On the right leg of a wearable load frame, this piece plugs the foot into the shank and is also half of the ankle hinge. The datum is the hinge axis, an 8 mm pin with two flanged bushes 10 mm outside, whose flanges are 1 mm thick and 15 mm across. The lower block has a slot 11.2 mm wide and 32 mm long. Its floor is 1 mm above the axis, with a well 26 mm long and 8.8 mm deep below the axis. The foot must stop at 25° toe up and 40° toe down.

Above, a socket begins at 21 mm: 9.2 × 16.2 mm, 20 mm deep, with 2.45 mm corner radii. An 8.2 mm hole in its inner wall at 31.5 mm receives an 8 mm sprung button with a 10 mm skirt, backed by a disc 11 mm across and 1 mm thick. The leg presses down with up to 540 N, the user unplugs it daily, and grit is normal. We build 300 a year.

Slot and socket both suit a flat piece 9 mm thick: with the two bush flanges it fills 11 of the slot's 11.2 mm. It is milled from 7075 plate, and the spigot is finished from the end.

The eye has an 8 mm radius, so it turns in the well with 0.8 mm to spare. Above it two wings spread fore and aft. Their undersides are cut at 25° and 40°, so each lands flat on the slot's floor at its end of travel and no separate stop is needed.

The spigot is 9 × 16 mm and 20 mm long, with 0.1 mm of play a side for grit, and 2.2 mm chamfers to clear the socket's corners. Its end bears on the socket's floor: 540 N on 134 mm² is 4 MPa, so the button never carries the leg.

The button's bore is stepped from the outer side. A 0.9 mm lip keeps the skirt in, and a wider seat takes the disc that backs its spring.

The part in CadQuery (millimetres):

```python
"""Right ankle tongue."""

from math import cos, radians, sin
import cadquery as cq

ANKLE_BEND = (-40, 25)
SOCKET_DEPTH = {"thigh": 22, "shank": 17}
ROD = (9, 16)
ROD_EDGE = 2.2
ANKLE_D = 8
ANKLE_BLOCK = (23, 32)
ANKLE_EYE = 8
ANKLE_NECK = 21
ANKLE_SPIGOT = 20
ANKLE_SOCKET_L = 41
ANKLE_FLOOR = 1
BUTTON_Z = 13.5
BUTTON_D = 8
BUTTON_SKIRT = 10
BUTTON_LIP = 0.9
BUTTON_PLUG = (11, 1)


SOCKET_END = ANKLE_SOCKET_L - SOCKET_DEPTH["shank"]
BUTTON_AT = ANKLE_NECK + SOCKET_END - BUTTON_Z
PLUG_FACE = ROD[0] / 2 - BUTTON_PLUG[1]


def make_right_ankle_tongue():
    """Its two wings land on the floor of the block's slot at the ends of the range.
    The button's domed plug is flattened, which spreads it in its seat; the socket's wall then lies over it."""
    half, eye = ROD[1] / 2, ANKLE_EYE

    def wing(a, s):
        """Root, tip and shoulder of the wing on side s."""
        c, t = cos(radians(a)), sin(radians(a))
        reach = ANKLE_BLOCK[1] / 2
        return [
            (s * half, (ANKLE_FLOOR + half * t) / c),
            (s * (reach * c - ANKLE_FLOOR * t), reach * t + ANKLE_FLOOR * c),
            (s * half, 16.5),
        ]

    corners = [
        *wing(ANKLE_BEND[1], 1),
        (half, ANKLE_NECK),
        (-half, ANKLE_NECK),
        *wing(-ANKLE_BEND[0], -1)[::-1],
    ]
    tongue = (
        cq.Workplane("YZ")
        .moveTo(-eye, 0)
        .threePointArc((0, -eye), (eye, 0))
        .polyline(corners, includeCurrent=True)
        .close()
        .extrude(ROD[0] / 2, both=True)
    )
    # wing roots, then shoulders
    tongue = tongue.edges(cq.selectors.BoxSelector((-1, -half - 1, 1), (1, half + 1, 10))).fillet(2.5)
    tongue = tongue.edges(cq.selectors.BoxSelector((-1, -half - 1, 16), (1, half + 1, 17))).fillet(4)

    spigot = (
        cq.Workplane("XY", origin=(0, 0, ANKLE_NECK))
        .rect(*ROD)
        .extrude(ANKLE_SPIGOT)
        .edges("|Z")
        .chamfer(ROD_EDGE)
    )

    return (
        tongue.union(spigot)
        .copyWorkplane(cq.Workplane("YZ", origin=(ROD[0] / 2, 0, 0)))
        .pushPoints([(0, 0)])
        .cskHole(ANKLE_D + 2, ANKLE_D + 2 + 2 * 0.3, 90)
        .pushPoints([(0, BUTTON_AT)])
        .hole(BUTTON_D + 0.1)
        .pushPoints([(0, BUTTON_AT)])
        .hole(BUTTON_SKIRT + 0.2, ROD[0] - BUTTON_LIP)
        .pushPoints([(0, BUTTON_AT)])
        .hole(BUTTON_PLUG[0], ROD[0] / 2 - PLUG_FACE)
    )


result = make_right_ankle_tongue()
```
